The driven wheel of an indoor robot hangs on the output shaft of its gearbox. Four such shafts are needed a year.

z = 0 is the gearbox's outer face, and z grows toward the wheel.

- Bearings: two 6005 (bore 25 mm, 12 mm wide), at z = -72 to -60 and -20 to -8. The case is closed at z = -73.
- Gear: bore 25.03 mm, z = -42 to -20, with an 8 mm keyway. Its far end bears on the outer bearing.
- Shaft seal for 25 mm, z = -4 to 3.
- Wheel hub: bore 20 mm, z = 55 to 97, with a 6 mm keyway. It is clamped between two 3 mm washers by an M16 x 1.5 nut at 80 N m.
- A cap beyond the nut holds the wheel's cover; it screws on the same thread, up to z = 128.
- Load: 1,100 N across the shaft at z = 87 from sills, and 100 N m of torque.

The wheel sits 101 mm outside the nearer bearing's middle, so 1,100 N bends the shaft there with 111 N m. At 25 mm across that is 72 MPa, reversed at every turn. Hardened 42CrMo4 takes this and resists wear under the seal. The shaft is turned between chuck and centre, and its seats are ground in line after hardening.

A 30 mm collar from z = -60 to -42 spaces the inner bearing from the gear. At z = 52 the shaft steps down to 20 mm, and that shoulder takes the clamping force through the inner washer.

The nut's 80 N m gives about 25 kN (80 / (0.2 x 0.016)). The weakest section is the 13.6 mm groove where the thread ends, at 172 MPa. The groove lies under the outer washer, so the nut can tighten fully.

Two closed keyseats carry the torque: 8 x 20 mm under the gear and 6 x 36 mm under the hub. The M16 thread runs on to z = 128 for the cap.

The model, in CadQuery:

```python
"""Axle."""

import cadquery as cq

LEAD_IN = 0.5
SEAT = 0.01


class SECOND:
    z = -33
    b = 18


CASE_FLOOR = -60
BEARINGS = {"6005": (25, 32, 47, 12)}  # bore, inner ring, outside, width


class AXLE:
    d = 25
    hub_d = 20
    washer = 3
    hub = 55
    nut = 100
    end = 128
    thread = 16


def turn(profile):
    """Revolves corners (diameter, z[, chamfer]) about Z."""
    corners, points = [cq.Vector(c[0] / 2, c[1]) for c in profile], []
    for k, (corner, given) in enumerate(zip(corners, profile)):
        beside = (corners[k - 1], corners[(k + 1) % len(corners)])
        points += [corner + (other - corner).normalized() * given[2] for other in beside] if len(given) > 2 else [corner]
    return cq.Workplane("XZ").polyline(points).close().revolve(360, (0, 0, 0), (0, 1, 0))


KEYS = {"axle": (8, 7, 20, SECOND.z + 2, AXLE.d), "hub": (6, 6, 36, 75, AXLE.hub_d)}  # DIN 6885: width, height, length, z, shaft


def make_key(which):
    width, height, length, z, d = KEYS[which]
    return (
        cq.Workplane("YZ")
        .workplane(offset=d / 2 - 0.6 * height)
        .center(0, z)
        .slot2D(length, width, 90)
        .extrude(height)
    )


AXLE_RELIEF = (AXLE.nut - AXLE.washer - 1, AXLE.nut - 1)

d, gear, low = AXLE.d + SEAT, SECOND.z - SECOND.b / 2, CASE_FLOOR - BEARINGS["6005"][3]
shoulder, (relief, thread) = AXLE.hub - AXLE.washer, AXLE_RELIEF
axle = turn([
    (0, low), (d, low, LEAD_IN), (d, CASE_FLOOR),
    (30, CASE_FLOOR, LEAD_IN), (30, gear, LEAD_IN), (d, gear),
    (d, shoulder, 0.3), (AXLE.hub_d - 0.02, shoulder), (AXLE.hub_d - 0.02, relief, LEAD_IN),
    (13.6, relief), (13.6, thread), (AXLE.thread, thread),
    (AXLE.thread, AXLE.end, 1.2), (0, AXLE.end),
])
for which in ("axle", "hub"):
    axle = axle.cut(make_key(which))

result = axle
```
